When a robot's elbow overruns its travel, a soft buffer on the elbow must touch the lower arm first, before steel meets metal.

- It sits on a steel stub of 29.9 mm diameter and 16 mm length. Below it is a steel foot of 42 mm diameter; above, a washer of 37 mm screwed down on the stub.
- The lower arm has two lugs, one for each end of travel. Each has a hollow of 23 mm radius that meets the buffer from the side, over the stub's full length.
- The buffer should give 2 mm before the steel foot reaches the lug.
- The joint can push with up to 11.3 kN; the foot takes what is left after those 2 mm.
- Oil mist and grease are present.
- 400 a year, and easy to replace.

The 2 mm of give sets the size. The foot has a radius of 21 mm, so the ring's is 23 mm: 46 mm outside, which also fills the lugs' hollows and spreads the contact.

Polyurethane suits the job. It is tough, springs back and stands oil. With a 30 mm bore the wall is 8 mm thick, so 2 mm of give squeezes it by a quarter. After that the steel foot carries the load and protects the ring from being crushed.

The length is 16 mm, the same as the stub, so the washer tightens on steel and only keeps the ring from sliding off.

It is round because the two lugs strike it on different sides, and a worn ring can be turned to a fresh place. Turning from rod needs no mould at 400 a year. The edges have 1.5 mm chamfers, so they don't tear.

The part in OpenSCAD (millimetres):

```openscad
// Bumper.

$fn = 96;

BUMPER_D = 46;
BUMPER_L = 16;
BUMPER_BORE = 30;
c = 1.5;

// A turned profile from an outside and an inside diameter, with its square corners chamfered.
module profile(outside, inside, length, c) {
    wall = (outside - inside) / 2;
    translate([inside / 2, 0])
        hull() {
            translate([c, 0]) square([wall - 2 * c, length]);
            translate([0, c]) square([wall, length - 2 * c]);
        }
}

rotate_extrude()
    profile(BUMPER_D, BUMPER_BORE, BUMPER_L, c);
```
